When a transceiver is unlatched, something at the back of its cage has to start it outwards. Please design that spring.

Datum: x forwards from the face of the cage's rear panel, y from the middle, z from 7.0 above the board.

- The panel offers a flat seat 2.4 wide round y 0, up to z 2.1, and two eyelets, 1.05 outside and 0.35 high, at z -5.55 and -4.05, to be headed over.
- The module's flat tail stops at x 0.67 ± 0.2. It must meet 11.5 to 22 N there at every length.
- The board's connector fills x 0.57 forwards, y ±5.6, up to z -1.6.
- Side walls stand at y ±7.0 and the roof at z 2.4.

It works dry, up to 85 °C, and is not soldered. We need 1,000,000 a year.

There is little depth: the longest module stops 0.47 from the panel, so the spring has to work almost flat. I use two arms that spread sideways from the seat and pass over the connector, their noses 6.3 from the middle.

Free, the noses stand at x 1.47, which gives a stroke of 0.8 on a nominal module and 1.0 on the longest. Each arm tapers to 0.9 at the tip so that it bends evenly. Over 5.8 of length the strain is about 0.25 × 1.0 / 5.8² = 0.7%, which calls for extra-hard 301 stainless, 0.25 thick. I estimate 11.7 to 21.3 N across the module lengths, still to be tested.

The holes for the eyelets sit in a foot that hangs below the arms on a neck 0.7 wide, so they stay out of the bending. A progressive die cuts and bends the strip, with bend radii of 1.0, four thicknesses. It needs no solder, so it stays bare.

The model, in CadQuery:

```python
"""Kick-out spring. Two tapered arms that rise from a seat on x = 0; the module presses them nearly flat."""

from math import radians, tan
import cadquery as cq

LENGTH = 48.7
MODULE_L = 47.5
T = 0.25
CORNER = 0.15
LAP, PLAY = 0.03, 0.05                    # between lapped layers, and in notches and holes
REAR_X = T / 2 + T + LAP
WINDOW_R = 0.4
KICK_T = 0.25
KICK_R = 1.0
KICK_STROKE = 0.8                         # under a nominal module at its stop
KICK_ROOT, KICK_KNEE, KICK_NOSE, KICK_END = 0.5, 2.9, 6.3, 6.75   # y of an arm's three bends and of its end
KICK_ANGLE = 6.5                          # from root to knee
KICK_W, KICK_TIP_W, KICK_TAPER = 4.5, 0.9, (1.2, 5.5)         # an arm's widths, and the y of its taper's ends
KICK_DROP, KICK_BLEND = 2.65, 0.6         # the lower edges run on behind the connector and blend into the neck
NECK_W, FOOT_W, FOOT_Z = 0.7, 1.9, (-6.45, -3.15)             # the foot hangs under the root, out of the bending
EYELET_D = 1.05
EYELETS_Z = (-5.55, -4.05)
KICK_X = REAR_X + T / 2
KICK_RISE = LENGTH - MODULE_L + KICK_STROKE - KICK_X


def both_sides(*points):
    """The points, and back again with y reversed."""
    return [*points, *[(x, -y) for x, y in reversed(points)]]


def bent_line(sketch, points, radius, offset):
    """Draws straights to the left of the points, with a tangent arc at each corner."""
    start, *corners, end = [cq.Vector(x, y) for x, y in points]
    for corner, after in zip(corners, [*corners[1:], end]):
        come, go = (corner - start).normalized(), (after - corner).normalized()
        reach = radius * tan(come.getAngle(go) / 2)
        start = corner + go * reach
        arc_start = corner - come * reach + cq.Vector(-come.y, come.x) * offset
        arc_end = start + cq.Vector(-go.y, go.x) * offset
        sketch = sketch.lineTo(arc_start.x, arc_start.y).tangentArcPoint((arc_end.x, arc_end.y), relative=False)
    along = (end - start).normalized()
    end = end + cq.Vector(-along.y, along.x) * offset
    return sketch.lineTo(end.x, end.y)


seat, nose = KICK_T / 2, KICK_RISE - KICK_T / 2
knee, (wide, narrow) = seat + (KICK_KNEE - KICK_ROOT) * tan(radians(KICK_ANGLE)), KICK_TAPER

# Sheet, bent along its middle line
middle = both_sides((nose, KICK_END), (nose, KICK_NOSE), (knee, KICK_KNEE), (seat, KICK_ROOT))
sheet = cq.Workplane("XY").moveTo(KICK_RISE, KICK_END)
sheet = bent_line(sheet, middle, KICK_R + KICK_T / 2, KICK_T / 2)
sheet = sheet.lineTo(KICK_RISE - KICK_T, -KICK_END)
sheet = bent_line(sheet, middle[::-1], KICK_R + KICK_T / 2, KICK_T / 2)
sheet = sheet.close().extrude(-FOOT_Z[1], both=True)

# Outline of the arms and the neck
outline = (
    cq.Workplane("ZY")
    .polyline(both_sides((FOOT_Z[1], NECK_W / 2), (-KICK_DROP, NECK_W / 2), (-KICK_TIP_W / 2, narrow), (-KICK_TIP_W / 2, KICK_END),
                         (KICK_TIP_W / 2, KICK_END), (KICK_TIP_W / 2, narrow), (KICK_W / 2, wide)))
    .close()
    .extrude(2 * KICK_RISE, both=True)
    .edges("|X and (not (<Z or >Y or <Y))").fillet(KICK_BLEND)
    .edges("|X and (>Y or <Y)").fillet(CORNER)
)

# Foot with the holes for the shell's eyelets
foot = (
    cq.Workplane("YZ")
    .moveTo(0, sum(FOOT_Z) / 2)
    .rect(FOOT_W, FOOT_Z[1] - FOOT_Z[0])
    .extrude(KICK_T)
    .edges("|X").fillet(WINDOW_R)
    .pushPoints([(0, z) for z in EYELETS_Z])
    .circle((EYELET_D + PLAY) / 2)
    .cutBlind(KICK_T)
)

result = sheet.intersect(outline).union(foot)
```
